- Joins one snake-robot joint's servo to the next module; 150 a year, used dry.
- Datum, mm: joint axis is z, x runs forward.
- The servo swings ±90° between z −20 and 18.6; its heel, x below −9, reaches −21.5.
- Servo horn: hub Ø9, z 19 to 21.5; blade above it, half-width 6 at the axis, 3.5 at x 17.5; M2 screws at x 8.5 and 17.5.
- Pivot sleeve Ø4 ends at z −21.2, with flats 3.2 apart; M2.5 countersunk screw.
- Next module stands on plane x 54: M3 screws and Ø6 spigots, 1.2 deep, at y 0, z ±16.6.
- Wire sheath: M2 at y ±20.6, z ±5.5.
- Circuit board, x 49.5 to 51.5: M2 at y ±19; solder joints within y ±14, z ±6.
- Grommets 7.5 × 7 at (y, z) ±(10.3, 15.3); 2.2 mm leads enter sideways.
- Rubber cover: grips the plate's octagonal rim, 46 across flats and 2.5 thick, and snaps behind it.
- Loads: 2.9 N m about z, and 2.9 N m across it from the next module's servo.

The servo must swing inside the part, and the next module's servo puts 2.9 N m across the axis. Two legs, one at each end of the axis, turn that moment into a pull and push of 2.9 / 0.042 = 69 N. They are 2.5 mm thick and 39.5 mm apart, which clears the servo by 0.5 mm below and 0.4 mm above.

I mill it from solid 7075-T6. Bent sheet would leave 2.5 mm for the M3 threads; here the plate thickens to 7 mm at those screws, so 5.5 mm remains below the spigot's seat.

On screws 9 mm apart the horn's 2.9 N m would mean 320 N each. A fork round the hub and two cheeks at the blade's tip, with 0.05 mm play, take it instead. A 3.3 mm groove holds the sleeve's flats while its screw is tightened.

The plate has a 30 × 18 mm hole over the solder joints, and a 4 mm slit from each grommet window to the rim lets the leads in.

CAD program (FreeCAD, mm):

```python
"""U-bracket. The arm is the servo's horn; the link board is the circuit board."""

import math
import FreeCAD as App
import Part
from FreeCAD import Vector

PITCH = 84  # axis to axis
LEAD_IN, CUTTER_R = 0.3, 2.1  # chamfers at fits; inside corners that a 4 mm cutter leaves
SERVO_TAIL = 30
KEY_FLATS, KEY_PLAY, KEY_DEPTH = 3.2, 0.1, 0.7  # two flats on the sleeve's end lie in a groove of the pivot leg, which holds it against its screw
KEY_END, KEY_CUTTER_D = 2.5, 16  # where the groove runs out
POST_Y = 16.6
DOWEL_D = 6
OCTAGON, PLATE_T = 46, 2.5
PLATE_X = PITCH - SERVO_TAIL  # the face that carries the next servo
CORNER_T, CORNER_Z, INNER_R = 7, 13.5, 2  # reinforced corners
WEB, WEB_R, WEB_T = (33, 23), 6.2, 1.2  # the plate is thinned from behind
WEB_HOLE = (30, 18)  # lightens it further, and clears the link board's solder joints
LEG_T, LEG_R, LEG_KNEE, LEG_ROOT_R = 2.5, 7, 34, 5.5
LEG_HALF = OCTAGON / 2 * math.tan(math.radians(22.5))
PIVOT_Z, ARM_LEG_Z = -OCTAGON / 2 + LEG_T, 19  # inner faces of the legs
ARM_Z = ARM_LEG_Z + LEG_T
PRONG_X, CHEEK_X, ARM_PLAY = -1.5, (12, 17.5), 0.05  # the fork holds the arm's hub and two cheeks its tip, so that they carry the torque
PIVOT_HOLE, PIVOT_SINK = 2.7, 5.6
LEG_SLOT_W, LEG_SLOT_END, PIVOT_SLOT_X, ARM_SLOT_X = 8.2, 40, 9, 22  # lighten the legs under the cover
WINDOW, WINDOW_AT = (7, 6.5), (10.3, 15.3)  # one for the leads along the snake and one for the next servo's own; a module fits both ways round
WINDOWS = [(s * WINDOW_AT[0], s * WINDOW_AT[1]) for s in (1, -1)]
SLIT_W = 4  # from each window to the rim, so that a link's harness is laid in from the side
DOWEL_SEATS, DOWEL_SEAT = [(0, POST_Y), (0, -POST_Y)], 1.5  # places and depth
SHEATH_SCREW_Y, SHEATH_SCREW_Z = 5.5, 20.6
SHEATH_HOLES = [(a * SHEATH_SCREW_Z, b * SHEATH_SCREW_Y) for a in (1, -1) for b in (1, -1)]
ARM_R = 6
ARM_TIP_R = 3.5
ARM_HUB_D = 9
ARM_HOLES = [8.5, 11.5, 14.5, 17.5]
ARM_SCREWS = [ARM_HOLES[0], ARM_HOLES[-1]]
FORK_R = ARM_HUB_D / 2 + ARM_PLAY
LINK_SCREWS = [(19, 0), (-19, 0)]
MODULE_SCREW = (3, 16, 5.5, 3, 2.5)
SMALL_SCREW = (2, 5, 3.8, 2, 1.5)
SHORT_SCREW = (2, 4, 3.8, 2, 1.5)
ARM_SCREW = (2, 5, 4, 1.6, 2)


def rods(points, d, z0, z1):
    """Cylinders along z."""
    return [Part.makeCylinder(d / 2, z1 - z0, Vector(x, y, z0)) for x, y in points]


def bars(points, d, x0, x1):
    """Cylinders along x at (y, z)."""
    return [Part.makeCylinder(d / 2, x1 - x0, Vector(x0, y, z), Vector(1, 0, 0)) for y, z in points]


def block(size, r, x0, x1, at=(0, 0)):
    """A bar along x, centred at (y, z), with rounded corners."""
    box = Part.makeBox(x1 - x0, size[0], size[1], Vector(x0, at[0] - size[0] / 2, at[1] - size[1] / 2))
    return box.makeFillet(r, [e for e in box.Edges if e.BoundBox.XLength > 1])


def countersink(r, sink_r, depth, point, direction):
    """A hole with a 90 degree countersink; the cone runs down to its tip."""
    hole = Part.makeCylinder(r, depth, point, direction)
    return hole.fuse(Part.makeCone(sink_r, 0, sink_r, point, direction))


def octagon(flats, x):
    """Square to the spine at x."""
    r = flats / 2 / math.cos(math.radians(22.5))
    angles = [math.radians(22.5 + 45 * i) for i in range(8)]
    points = [Vector(x, r * math.cos(a), r * math.sin(a)) for a in angles]
    return Part.Face(Part.makePolygon(points + points[:1]))


def tangent_point(radius, point):
    """Where the line from point touches a circle about the origin, on the counterclockwise side."""
    turn = math.atan2(point[1], point[0]) + math.acos(radius / math.hypot(*point))
    return radius * math.cos(turn), radius * math.sin(turn)


def bracket_plan():
    """Legs and plate as seen along the axis."""
    floor = PLATE_X - PLATE_T
    tx, ty = tangent_point(LEG_R, (LEG_KNEE, LEG_HALF))
    side = [(tx, ty), (LEG_KNEE, LEG_HALF), (floor, LEG_HALF), (floor, OCTAGON / 2), (PLATE_X, OCTAGON / 2)]
    points = [Vector(x, y, -OCTAGON) for x, y in side + [(x, -y) for x, y in reversed(side)]]
    tip = Part.Arc(points[-1], Vector(-LEG_R, 0, -OCTAGON), points[0]).toShape()
    plan = Part.Face(Part.Wire(Part.makePolygon(points).Edges + [tip])).extrude(Vector(0, 0, 2 * OCTAGON))
    roots = [e for e in plan.Edges if abs(e.CenterOfMass.x - floor) < 1e-6 and abs(e.CenterOfMass.y) < OCTAGON / 4]
    return plan.makeFillet(LEG_ROOT_R, roots)


def arm_outline(play=0.0, z=0.0):
    tip, r, tip_r = ARM_HOLES[-1], ARM_R + play, ARM_TIP_R + play
    lean = math.asin((r - tip_r) / tip)
    hub = Vector(r * math.sin(lean), r * math.cos(lean), z)
    end = Vector(tip + tip_r * math.sin(lean), tip_r * math.cos(lean), z)
    hub2, end2 = Vector(hub.x, -hub.y, z), Vector(end.x, -end.y, z)
    outline = [
        Part.LineSegment(hub, end),
        Part.Arc(end, Vector(tip + tip_r, 0, z), end2),
        Part.LineSegment(end2, hub2),
        Part.Arc(hub2, Vector(-r, 0, z), hub),
    ]
    return Part.Face(Part.Wire([c.toShape() for c in outline]))


def slot(x0, x1, r):
    """A slot along x, between the centres of its ends."""
    outline = [
        Part.LineSegment(Vector(x0, -r, 0), Vector(x1, -r, 0)),
        Part.Arc(Vector(x1, -r, 0), Vector(x1 + r, 0, 0), Vector(x1, r, 0)),
        Part.LineSegment(Vector(x1, r, 0), Vector(x0, r, 0)),
        Part.Arc(Vector(x0, r, 0), Vector(x0 - r, 0, 0), Vector(x0, -r, 0)),
    ]
    return Part.Face(Part.Wire([c.toShape() for c in outline]))


def fork_slot():
    return slot(-LEG_R, 0, FORK_R)


def leg_slot(start):
    return slot(start + LEG_SLOT_W / 2, LEG_SLOT_END - LEG_SLOT_W / 2, LEG_SLOT_W / 2)


def web_pocket():
    top = PLATE_X - WEB_T
    pocket = block(WEB, WEB_R, top - PLATE_T, top)
    return pocket.makeFillet(INNER_R, [e for e in pocket.Edges if e.CenterOfMass.x > top - 1e-3])


def slits():
    """From the outer corner of each window, square to the rim."""
    slit = Part.makeBox(CORNER_T, OCTAGON / 4, SLIT_W, Vector(PLATE_X - CORNER_T, 0, -SLIT_W / 2))
    slit.rotate(Vector(0, 0, 0), Vector(1, 0, 0), 45)
    slit.translate(Vector(0, *WINDOW_AT))
    other = slit.copy()
    other.rotate(Vector(0, 0, 0), Vector(1, 0, 0), 180)
    return [slit, other]


def module_face(body, sheath_depth):
    """What every module bolts to: two dowel seats with M3 threads, two harness windows, the sheath's M2 holes and the hole in the web."""
    body = body.cut(bars(DOWEL_SEATS, MODULE_SCREW[0], PLATE_X - CORNER_T - INNER_R, PLATE_X))
    for y, z in DOWEL_SEATS:
        body = body.cut(countersink(DOWEL_D / 2, DOWEL_D / 2 + LEAD_IN, DOWEL_SEAT, Vector(PLATE_X, y, z), Vector(-1, 0, 0)))
    body = body.cut(bars(SHEATH_HOLES, SMALL_SCREW[0], PLATE_X - sheath_depth, PLATE_X))
    body = body.cut(windows())
    mouths = [
        e for e in body.Edges
        if e.CenterOfMass.x > PLATE_X - 1e-3
        and any(math.hypot(e.CenterOfMass.y - y, e.CenterOfMass.z - z) < 0.7 * WINDOW[0] for y, z in WINDOWS)
    ]
    body = body.makeChamfer(LEAD_IN, mouths)  # leads the grommets in
    return body.cut(block(WEB_HOLE, WEB_R, PLATE_X - PLATE_T, PLATE_X))


def windows():
    return [block(WINDOW, CUTTER_R, PLATE_X - CORNER_T - INNER_R, PLATE_X, at) for at in WINDOWS]


root, floor = PLATE_X - CORNER_T, PLATE_X - PLATE_T
bracket = octagon(OCTAGON, -LEG_R).extrude(Vector(PLATE_X + LEG_R, 0, 0))
bracket = bracket.common(bracket_plan())

corners = [(-2 * LEG_R, PIVOT_Z), (root, PIVOT_Z), (root, -CORNER_Z), (floor, -CORNER_Z), (floor, CORNER_Z), (root, CORNER_Z), (root, ARM_LEG_Z), (-2 * LEG_R, ARM_LEG_Z)]
points = [Vector(x, -OCTAGON, z) for x, z in corners]
throat = Part.Face(Part.makePolygon(points + points[:1])).extrude(Vector(0, 2 * OCTAGON, 0))
inner = [
    e for e in throat.Edges
    if e.BoundBox.YLength > 1
    and (e.CenterOfMass.x > root + 1 or (e.CenterOfMass.x > 0 and abs(e.CenterOfMass.z) > CORNER_Z + 1))
]
bracket = bracket.cut(throat.makeFillet(INNER_R, inner))
bracket = bracket.cut(web_pocket())

# the arm's leg lies lower than the rim, but for the two cheeks
lowered = arm_outline(ARM_PLAY, ARM_Z).extrude(Vector(0, 0, LEG_T))
for start, end in ((-LEG_R, CHEEK_X[0]), (CHEEK_X[1], root)):
    lowered = lowered.fuse(Part.makeBox(end - start, OCTAGON, LEG_T, Vector(start, -OCTAGON / 2, ARM_Z)))
bracket = bracket.cut(lowered.removeSplitter())

# and ends in a fork
bracket = bracket.cut(Part.makeBox(LEG_R, OCTAGON, OCTAGON, Vector(PRONG_X - LEG_R, -OCTAGON / 2, 0)))
bracket = bracket.cut(fork_slot().extrude(Vector(0, 0, OCTAGON)))
bracket = bracket.cut(leg_slot(ARM_SLOT_X).extrude(Vector(0, 0, OCTAGON)))
bracket = bracket.cut(leg_slot(PIVOT_SLOT_X).extrude(Vector(0, 0, -OCTAGON)))
bracket = bracket.cut(rods([(x, 0) for x in ARM_SCREWS], ARM_SCREW[0], 0, OCTAGON))
bracket = bracket.cut(countersink(PIVOT_HOLE / 2, PIVOT_SINK / 2, LEG_T + 1, Vector(0, 0, -OCTAGON / 2), Vector(0, 0, 1)))

# the sleeve's groove is open to the leg's tip
key_w = KEY_FLATS + KEY_PLAY
groove = slot(KEY_END - 2 * LEG_R, KEY_END, KEY_CUTTER_D / 2).extrude(Vector(0, 0, key_w))
groove.rotate(Vector(0, 0, 0), Vector(1, 0, 0), 90)
groove.translate(Vector(0, key_w / 2, PIVOT_Z - KEY_DEPTH + KEY_CUTTER_D / 2))
bracket = bracket.cut(groove)

bracket = module_face(bracket, CORNER_T + INNER_R)
bracket = bracket.cut(slits())
bracket = bracket.cut(bars(LINK_SCREWS, SHORT_SCREW[0], floor, PLATE_X))

result = bracket.removeSplitter()
Part.show(result)
```
